Near its root, a drone wing's spar web needs reinforcing on its front face. The 3 mm web runs in plan from x 167, y 520 to x 457, y 1405 (x aft, y outboard, z up from the chord plane). Spar caps leave a height of about 51 mm at y 520, falling to 36 mm at y 720. An inner rib at y 512 to 518 has a through slot from z -5 to 15. An outer rib at y 677 to 683 is notched from below up to z 2. Both openings are 12 mm wide along x and centred on the web. At 3 g the spar pushes the outer rib up with about 330 N and the inner one down with about 235 N. A third plate behind the web shares these forces equally with the web and this part. Make 240 a year.

What the spar lacks here is thickness where it bears on the ribs. At the outer rib, 330 N on a lone 3 mm web would press on 6 x 3 mm, or 18 MPa, which is high for the edge of plywood. Three plates bring it down to 6 MPa.

I cut the doubler from 3 mm plywood by laser, so it matches the web's stiffness and glues flat to it. Its edges follow the caps.

A tenon 20 mm high passes right through the inner rib and takes the downward force. At the outer rib, a notch 7.5 mm wide opens upward from z 2, leaving the lower part to press up under the rib. It is wider than the 6 mm rib because the two cross 18 degrees off square.

The plate ends at y 720, about 40 mm past the outer rib, where the web alone carries on.

The part in build123d (millimetres):

```python
"""Front doubler. Here x runs outboard along the plate from its inner shoulder (x 164, y 521 in the wing), y points forward from mid-thickness, and z is up from the chord plane."""

import functools
import math
from bisect import bisect
from collections import namedtuple
from build123d import *

LOWER, UPPER = -1, 1
WING = [  # y, leading edge, trailing edge, height of the back, depth of the belly
    (0, 0, 622, 70, 44),
    (160, 10, 607, 66, 41),
    (325, 42, 562, 55, 33),
    (480, 84, 494, 40, 25),
    (600, 120, 455, 31, 20),
    (735, 165, 444, 24, 16),
    (870, 213, 462, 20.5, 13.5),
    (1020, 267, 497, 18, 12),
    (1270, 359, 558, 14.5, 9.5),
    (1400, 416, 589, 12, 8),
    (1530, 488, 620, 8.5, 5.5),
    (1600, 535, 635, 4, 3),
]
AEROFOIL = {UPPER: ((2.6, 2.95, 1.1), (2.6, 2.3, 0.3)), LOWER: ((2.75, 2.55, 3.0), (2.75, 3.5, 3.2))}
AEROFOIL_BLEND = (520, 870)
TAIL_EDGE = 0.5  # each skin's share of the blunt trailing edge
SKIN = 1.0
BOND = 0.1  # glue line
INSIDE = SKIN + BOND
PLY, THICK_PLY = 3, 6
SLOT = PLY + 0.2
TAB = 20
LAP_Z = 5  # default level of a halved joint; this part's is SPAR_LAP_Z
Rib = namedtuple("Rib", "y thick ends windows")
RIB_B = Rib(515, THICK_PLY, (), [(292, 312)])
RIB_C = Rib(680, THICK_PLY, (196, 292), [])
SPAR_LINE = ((167, 520), (457, 1405))
CAP = 1.2
SPAR_LAP_Z = 2
DOUBLER_END = 720
ARM_Z = 5


@functools.cache
def station(y):
    """Leading edge, trailing edge, back and belly at y, on fair curves through the rows."""
    rows = [(-WING[1][0], *WING[1][1:]), *WING]
    k = min(bisect([row[0] for row in rows], abs(y)), len(rows) - 1)

    def slope(i, c):
        a, b = rows[i - 1], rows[i]
        before = (b[c] - a[c]) / (b[0] - a[0])
        if i + 1 == len(rows):
            return before
        n = rows[i + 1]
        after = (n[c] - b[c]) / (n[0] - b[0])
        return (before * (n[0] - b[0]) + after * (b[0] - a[0])) / (n[0] - a[0])

    h = rows[k][0] - rows[k - 1][0]
    t = (abs(y) - rows[k - 1][0]) / h
    return [(1 - t) ** 2 * ((1 + 2 * t) * rows[k - 1][c] + t * h * slope(k - 1, c)) + t * t * ((3 - 2 * t) * rows[k][c] + (t - 1) * h * slope(k, c)) for c in range(1, 5)]


def height(x, y, side, depth=0):
    """z of the back or belly, or of the surface that lies depth inside it."""
    nose, tail, back, belly = station(y)
    out = min(max((abs(y) - AEROFOIL_BLEND[0]) / (AEROFOIL_BLEND[1] - AEROFOIL_BLEND[0]), 0), 1)
    a, b, c = (inner + (outer - inner) * out * out * (3 - 2 * out) for inner, outer in zip(*AEROFOIL[side]))
    high = back if side == UPPER else belly

    def curve(s):
        return high * math.sqrt(s) * (1 - s) * (a * (1 - s) ** 2 + 2 * b * s * (1 - s) + c * s * s) + TAIL_EDGE * s

    s = max((x - nose - depth) / (tail - nose - depth), 0)
    rise = (curve(s + 1e-8) - curve(s)) / 1e-8 / (tail - nose)
    return side * (curve(s) - depth * (math.hypot(1, rise) - rise * (1 - s) + 0.3 * (1 - math.sqrt(s)) ** 30))


def steps(a, b, count):
    return [a + (b - a) * k / count for k in range(count + 1)]


def web(a, b, start, thick=PLY, depth=INSIDE):
    """Outline of an upright plate that fills the wing from plan point a to b; its abscissa begins at start."""
    a, b = Vector(a), Vector(b)
    way, length = (b - a).normalized(), (b - a).length
    across = Vector(-way.Y, way.X) * thick / 2
    spots = [length * (t - 0.12 * math.sin(2 * math.pi * t)) for t in steps(0, 1, 24)]

    def edge(side):
        return [Vector(start + u, side * min(side * height(p.X, p.Y, side, depth) for p in (a + way * u + across, a + way * u - across))) for u in spots]

    low, top, turns = edge(LOWER), edge(UPPER)[::-1], list(range(len(spots)))
    return Face(Wire([Edge.make_spline(low, parameters=turns), Edge.make_line(low[-1], top[0]), Edge.make_spline(top, parameters=turns), Edge.make_line(top[-1], low[0])]))


def oblong(x0, x1, y0, y1, corner=0):
    face = Face(Wire.make_polygon([(x0, y0), (x1, y0), (x1, y1), (x0, y1)]))
    return face.fillet_2d(corner, face.vertices()) if corner else face


def place(origin, z=(0, 0, 1), x=(1, 0, 0)):
    return Plane(origin, x_dir=x, z_dir=z).location


def halving(x, side, width=SLOT, level=LAP_Z):
    return oblong(x - width / 2, x + width / 2, *sorted((level, side * 90)))


def line_place(line):
    return place((*line[0], 0), x=Vector(line[1]) - Vector(line[0]))


DOUBLERS = {"Front": PLY + BOND, "Rear": -PLY - BOND}
which = "Front"
end = DOUBLER_END
aside = DOUBLERS[which]

frame, way = line_place(SPAR_LINE) * Pos(0, aside), (Vector(SPAR_LINE[1]) - Vector(SPAR_LINE[0])).normalized()

def reach(y):
    return (y - frame.position.Y) / way.Y

with BuildPart() as spar:
    with BuildSketch(Plane.XZ):
        add(web(frame.position, frame.position + way * reach(end), 0, depth=INSIDE + CAP + BOND))
        add(oblong(reach(RIB_B.y - RIB_B.thick / 2), 1, ARM_Z - TAB / 2, ARM_Z + TAB / 2))
        add(halving(reach(RIB_C.y), UPPER, RIB_C.thick + 1.5, SPAR_LAP_Z), mode=Mode.SUBTRACT)
    extrude(amount=PLY / 2, both=True)

result = spar.part
```
